The upper housing of a robot's outer arm keeps hands and dust off motors and belts. Datum: elbow axis, x forward; heights from the seam with the frame.

- Frame's rim: x −58 to 327 mm, 130 mm wide at x 84, round at the nose
- Motor tops reach 87 mm, 60 mm square, at x 118
- Socket panel and conduit bracket: top faces at 132 mm, M4 threads at (14, ±31.5), (89, ±32.5) and (130, 0); sockets and conduit must stay reachable from above
- A shaft with a Ø40 mm collar moves up and down through the top at x 275
- Four pillars, screwed to the frame from below, end in an M4 stud that points up: 40 mm high at (225, ±48.5), 70 mm at (25, ±52)
- Tail: M4 thread, 13 mm up
- Knocks during transport and hire; taken off for service
- 2,000 a year

A double-curved shell at 2,000 a year suits an injection mould. PC-ABS takes knocks, and a 2.5 mm wall keeps the shell light enough to lift off by hand.

The whole shape draws one way. The sides lean in by 5%, and the panel window and shaft hole open upward. Only the tail's screw hole lies across the draw, so it is drilled afterwards. Most inside corners have R1.25, half the wall, to limit stress and sink.

The top rises to a flat plinth, 2.5 mm of wall lying directly on the panel and bracket. Small tabs reach into the window for the screws. Around the shaft stands a Ø66 turret with a 43 mm bore, which lets the collar pass with 1.5 mm all round. That gap is also a finger trap: the collar comes down from above the turret and sinks 50 mm below its rim, and would shear a finger lying there. The cover doesn't prevent this: a gap of 25 mm, which spares fingers, would take a 90 mm bore, and the nose's top is only 86 mm wide there. So the turret must carry a 25 mm warning label for crushed hands, a sticker that goes on after moulding and isn't in the model. It sticks to the front, below the neck, where 35 mm of wall curves only one way. A label stops no finger, so the robot must also run behind a guard.

Four lugs come down inside to the pillars' heights. Each takes a melted-in M4 insert, which holds the pillar's stud better than a thread in plastic.

The part in FreeCAD (millimetres):

```python
"""Arm cover. x = 0 is the elbow axis; the seam with the frame lies at z = 288."""

import math
import FreeCAD as App
import Part
from FreeCAD import Vector

LINK_2 = 275
CLEAR = {3: 3.4, 4: 4.5, 5: 5.5, 6: 6.6, 8: 9}
INSERT_HOLE = 5


def both_sides(*points):
    return [(x, side * y) for x, y in points for side in (1, -1)]


SEAM_Z = 288
TOP_Z = 422.5
SEAM = [(327, 0), (324, 13), (317, 24.5), (306, 35.3), (292, 43.2), (275, 48.8), (228, 57.5), (183, 62), (138, 64.3), (84, 65), (40, 64), (0, 59), (-33, 46), (-58, 22)]
SHOULDER = [(324.5, 0), (321.6, 12.3), (314.9, 23), (304.2, 32.8), (290.6, 39.3), (273.8, 43), (227, 46), (183, 48), (138, 49), (84, 49.5), (42, 48.5), (7, 44.5), (-17, 36), (-33.5, 20)]
TAIL_X, NOSE_X = SEAM[-1][0], SEAM[0][0]
COVER_WALL = 2.5
COVER_LEAN = 0.05
COVER_BLEND = 1.25
LUG_BLEND = 0.6
COVER_CREASE_Z = (374, 323)
SHOULDER_Z = (421.5, 339)
CROWN_AT, CROWN_Z, CROWN_ALONG, CROWN_ACROSS = -25, 427.5, 740, 180
PLINTH_FRONT, PLINTH_REAR, PLINTH_HALF, PLINTH_LOW, PLINTH_FLARE, PLINTH_EDGE = 139, -10, 41.5, 403, (15, 8.5), 2
TURRET_D, TURRET_Z, TURRET_NECK_Z, TURRET_FOOT_D, TURRET_FOOT_Z, TURRET_LEAN, TURRET_BORE = 66, 395, 382.5, 81, 338, 4.5, 43  # its front, below the neck, takes the 25 mm warning label
TURRET_BLEND = 6
TURRET_EDGE = 1.5
SHOULDER_EDGE = 2
TAIL_BLEND = 4
PLINTH_BLEND = 3
WINDOW_FRONT, WINDOW_REAR, WINDOW_HALF, WINDOW_TAB = 134, -27, 35.5, 11
PANEL_Z = TOP_Z - COVER_WALL
BRACKET_TOP_SCREWS, USER_PANEL_SCREWS = both_sides((14, 31.5)), both_sides((89, 32.5)) + [(130, 0)]
COVER_SCREWS = both_sides((225, 48.5), (25, 52))
PILLAR_L, LUG_D, LUG_TOP, LUG_DRAFT, INSERT_L = (40, 40, 70, 70), 8.6, 58, 0.5, 8
TAIL_SCREW_Z = 301
TAIL_WAY = Vector(1, 0, -COVER_LEAN).normalize()
TAIL_SCREW = Vector(TAIL_X + COVER_LEAN * (TAIL_SCREW_Z - SEAM_Z), 0, TAIL_SCREW_Z)


def disc(d, z0, z1, at):
    return [Part.makeCylinder(d / 2, z1 - z0, Vector(x, y, z0)) for x, y in at]


def boss(d, top, root, at, draft):
    """A round boss, d across at its top, that widens toward its root."""
    wide = d + 2 * (top - root) * math.tan(math.radians(draft))
    return Part.makeCone(wide / 2, d / 2, top - root, Vector(at[0], at[1], root))


def block(x, y, z):
    return Part.makeBox(x[1] - x[0], y[1] - y[0], z[1] - z[0], Vector(x[0], y[0], z[0]))


def below(shape, z):
    """What is left of a shape under a level plane."""
    return shape.cut(block((TAIL_X - 20, NOSE_X + 10), (-80, 80), (z, TOP_Z + 30)))


def middle(edge):
    return edge.valueAt(edge.getParameterByLength(edge.Length / 2))


def level_edges(shape, z):
    """The edges of the level faces at height z."""
    return [e for f in shape.Faces
            if isinstance(f.Surface, Part.Plane) and abs(f.Surface.Axis.z) > 0.99999 and abs(f.CenterOfMass.z - z) < 0.01
            for e in f.Edges]


def crown(shape):
    """The arched top, which is the largest torus face."""
    return max([f for f in shape.Faces if isinstance(f.Surface, Part.Toroid)], key=lambda f: f.Area)


def inner_edges(face):
    outer = face.OuterWire
    return [w for w in face.Wires if not w.isSame(outer)][0].Edges


def longest_outer_edge(face):
    return max(face.OuterWire.Edges, key=lambda e: e.Length)


def inset(half, by):
    """A half-outline moved inward, by one size or by one for each point; its tail stays square to the arm."""
    path, out = [(half[1][0], -half[1][1]), *half, (2 * half[-1][0] - half[-2][0], 2 * half[-1][1] - half[-2][1])], []
    for k, (a, p, b) in enumerate(zip(path, path[1:], path[2:])):
        along = ((Vector(*p) - Vector(*a)).normalize() + (Vector(*b) - Vector(*p)).normalize()).normalize()
        g = by[k] if isinstance(by, list) else by
        out.append((p[0] + g, p[1] + g * (1 + along.y) / along.x) if k == len(half) - 1 else (p[0] - along.y * g, p[1] + along.x * g))
    return out


def bezier(*poles):
    curve = Part.BezierCurve()
    curve.setPoles(list(poles))
    return curve.toShape()


def arm_ring(half, z):
    """A closed line round the arm: one curve from tail to tail round the nose, blended into the flat tail."""
    side = [(x, y, z[k] if isinstance(z, list) else z) for k, (x, y) in enumerate(half)]
    run = [sum(math.dist(a, b) for a, b in zip(SEAM[:k], SEAM[1:])) for k in range(len(SEAM))]
    points = [Vector(x, -y, h) for x, y, h in side[:0:-1]] + [Vector(*p) for p in side]
    curve = Part.BSplineCurve()
    curve.interpolate(Points=points, Parameters=[run[-1] - s for s in run[:0:-1]] + [run[-1] + s for s in run])
    whole = curve.toShape()
    first = whole.getParameterByLength(TAIL_BLEND)
    last = whole.getParameterByLength(whole.Length - TAIL_BLEND)
    flank = curve.toShape(first, last)
    start, end = flank.valueAt(first), flank.valueAt(last)
    corners = [p + t * ((points[0].x - p.x) / t.x) for p, t in ((end, flank.tangentAt(last)), (start, flank.tangentAt(first)))]
    tail = [corners[0] - Vector(0, TAIL_BLEND, 0), corners[1] + Vector(0, TAIL_BLEND, 0)]
    return Part.Wire([flank, bezier(end, corners[0], tail[0]), Part.makeLine(tail[0], tail[1]), bezier(tail[1], corners[1], start)])


def sweep_z(half, heights, power=2):
    """Heights of a crease that is level at the tail and curves away to the nose."""
    return [heights[0] + (heights[1] - heights[0]) * ((x - half[-1][0]) / (half[0][0] - half[-1][0])) ** power for x, _ in half]


def arm_hull(seam, seam_z, crease, crease_z, edge, edge_z, end_z):
    """Wall from the seam to the crease, then the bevelled band, which runs on past its edge to be trimmed."""
    past = [(a + (a - c) * 0.15, b + (b - d) * 0.15) for (a, b), (c, d) in zip(edge, crease)]
    past_z = [h + (h - g) * 0.15 for h, g in zip(edge_z, crease_z)]
    return Part.makeLoft([arm_ring(seam, seam_z), arm_ring(crease, crease_z), arm_ring(past, past_z), arm_ring(inset(past, 0.5), end_z)], True, True)


def cover_hull(wall):
    crease_z = sweep_z(SEAM, COVER_CREASE_Z)
    crease = inset(SEAM, [(z - SEAM_Z) * COVER_LEAN + wall for z in crease_z])
    return arm_hull(inset(SEAM, wall), SEAM_Z, crease, crease_z, inset(SHOULDER, wall * 1.05), sweep_z(SHOULDER, SHOULDER_Z, 1.9), TOP_Z + 20)


def plinth_outline(rear, front, half, z):
    """A rectangle with wide round corners in front and smaller ones behind."""
    r = half - 3
    corners = [(rear + 20, 20 - half, 20, 180), (front - r, r - half, r, 270), (front - r, half - r, r, 0), (rear + 20, half - 20, 20, 90)]
    arcs = [Part.makeCircle(radius, Vector(x, y, z), Vector(0, 0, 1), a, a + 90) for x, y, radius, a in corners]
    edges = []
    for arc, following in zip(arcs, arcs[1:] + arcs[:1]):
        edges += [arc, Part.makeLine(arc.valueAt(arc.LastParameter), following.valueAt(following.FirstParameter))]
    return Part.Wire(edges)


def cover_body(wall=0):
    """The cover as a solid, that much inside its skin."""
    body = block((TAIL_X - 20, NOSE_X + 10), (-80, 80), (SEAM_Z - 10, TOP_Z + 30))
    arch = Part.makeTorus(CROWN_ALONG - CROWN_ACROSS, CROWN_ACROSS - wall, Vector(0, 0, 0), Vector(0, 0, 1), -180, 180)
    arch.Placement = App.Placement(Vector(CROWN_AT, 0, CROWN_Z - CROWN_ALONG), App.Rotation(Vector(1, 0, 0), 90))
    body = body.common(arch)

    plans = []
    for z, (ahead, aside) in ((TOP_Z + 0.1, (0, 0)), (PLINTH_LOW, PLINTH_FLARE)):
        front, half = PLINTH_FRONT + ahead - wall * 1.25, PLINTH_HALF + aside - wall * 1.1
        rear = PLINTH_REAR + wall + ahead
        plans.append(plinth_outline(rear, front, half, z))
    plinth = Part.makeLoft(plans, True, True)
    if wall:
        plinth = below(plinth, TOP_Z - wall)
    plinth_top = max(plinth.Faces, key=lambda f: f.CenterOfMass.z)
    body = body.fuse(plinth.makeFillet(COVER_BLEND if wall else PLINTH_EDGE, plinth_top.Edges))
    if not wall:
        body = body.makeFillet(PLINTH_BLEND, inner_edges(crown(body)))

    body = below(body.common(cover_hull(wall)), TOP_Z - wall).removeSplitter()

    rings = []
    for z, d, lean in ((TURRET_Z - wall, TURRET_D - 0.6, 0), (TURRET_NECK_Z, TURRET_D, 0), (TURRET_FOOT_Z - wall, TURRET_FOOT_D, TURRET_LEAN)):
        rings.append(Part.Wire([Part.makeCircle(d / 2 - wall, Vector(LINK_2 + lean, 0, z))]))
    body = body.fuse(Part.makeLoft(rings, True, True))
    if not wall:
        body = body.makeFillet(TURRET_BLEND, inner_edges(crown(body)))
        body = body.makeFillet(TURRET_EDGE, level_edges(body, TURRET_Z))
        body = body.makeFillet(SHOULDER_EDGE, [longest_outer_edge(crown(body))])
    elif wall == COVER_WALL:
        tail = [e for e in level_edges(body, PANEL_Z) if middle(e).x < 0]
        body = body.makeFillet(COVER_BLEND, [longest_outer_edge(crown(body)), *tail, *level_edges(body, TURRET_Z - wall)])
    return body


def window_outline(z):
    """The opening in the cover's top, round in front and half an ellipse behind."""
    half, front, rear = WINDOW_HALF, WINDOW_FRONT, WINDOW_REAR
    return Part.Wire([
        Part.makeLine(Vector(front - half, half, z), Vector(10, half, z)),
        Part.Ellipse(Vector(10, 0, z), 10 - rear, half).toShape(math.pi / 2, 3 * math.pi / 2),
        Part.makeLine(Vector(10, -half, z), Vector(front - half, -half, z)),
        Part.Arc(Vector(front - half, -half, z), Vector(front, 0, z), Vector(front - half, half, z)).toShape(),
    ])


def lug_outline(x, y, z, r):
    """A slot from the screw at x, y out into the wall."""
    low, high = sorted((y, y + math.copysign(12, y)))
    up = Vector(0, 0, 1)
    return Part.Wire([
        Part.makeLine(Vector(x + r, low, z), Vector(x + r, high, z)),
        Part.makeCircle(r, Vector(x, high, z), up, 0, 180),
        Part.makeLine(Vector(x - r, high, z), Vector(x - r, low, z)),
        Part.makeCircle(r, Vector(x, low, z), up, 180, 360),
    ])


def cover_moulding():
    core = cover_body(COVER_WALL / 2)
    lugs = []
    for (x, y), length in zip(COVER_SCREWS, PILLAR_L):
        if y > 0:
            continue
        z = SEAM_Z + length
        wide = LUG_D / 2 + LUG_TOP * math.tan(math.radians(LUG_DRAFT))
        lug = Part.makeLoft([lug_outline(x, y, z, LUG_D / 2), lug_outline(x, y, z + LUG_TOP, wide)], True, True)
        lug = lug.common(core)
        lug = lug.cut(disc(INSERT_HOLE, z, z + INSERT_L, [(x, y)])[0])
        lug = lug.cut(boss(INSERT_HOLE - 1, z + LUG_TOP, z + INSERT_L, (x, y), LUG_DRAFT))
        lugs += [lug, lug.mirror(Vector(0, 0, 0), Vector(0, 1, 0))]

    shell = cover_body().cut(cover_body(COVER_WALL))
    part = shell.fuse(lugs)

    # the lines where the lugs' outsides meet the wall
    old = Part.makeCompound([e for s in [shell, *lugs] for e in s.Edges if not e.Degenerated])
    joints = []
    for e in part.Edges:
        if e.Degenerated:
            continue
        m = middle(e)
        beside_lug = any(LUG_D / 2 - 0.1 < math.dist((m.x, m.y), spot) < LUG_D for spot in COVER_SCREWS)
        if beside_lug and Part.Vertex(m).distToShape(old)[0] > 1e-3:
            joints.append(e)
    part = part.makeFillet(LUG_BLEND, joints)

    screws = BRACKET_TOP_SCREWS + USER_PANEL_SCREWS
    window = Part.Face(window_outline(PANEL_Z - 0.5)).extrude(Vector(0, 0, 2 * COVER_WALL))
    window = window.cut(disc(WINDOW_TAB, PANEL_Z - 1, TOP_Z + 3, screws)).removeSplitter()
    part = part.cut(window)
    part = part.cut(disc(CLEAR[4], PANEL_Z - 0.5, TOP_Z, screws))
    return part.cut(disc(TURRET_BORE, TURRET_NECK_Z, TURRET_Z, [(LINK_2, 0)])[0])


tail_hole = Part.makeCylinder(CLEAR[4] / 2, COVER_WALL + 1, TAIL_SCREW - TAIL_WAY * 0.5, TAIL_WAY)

result = cover_moulding().cut(tail_hole)
Part.show(result)
```
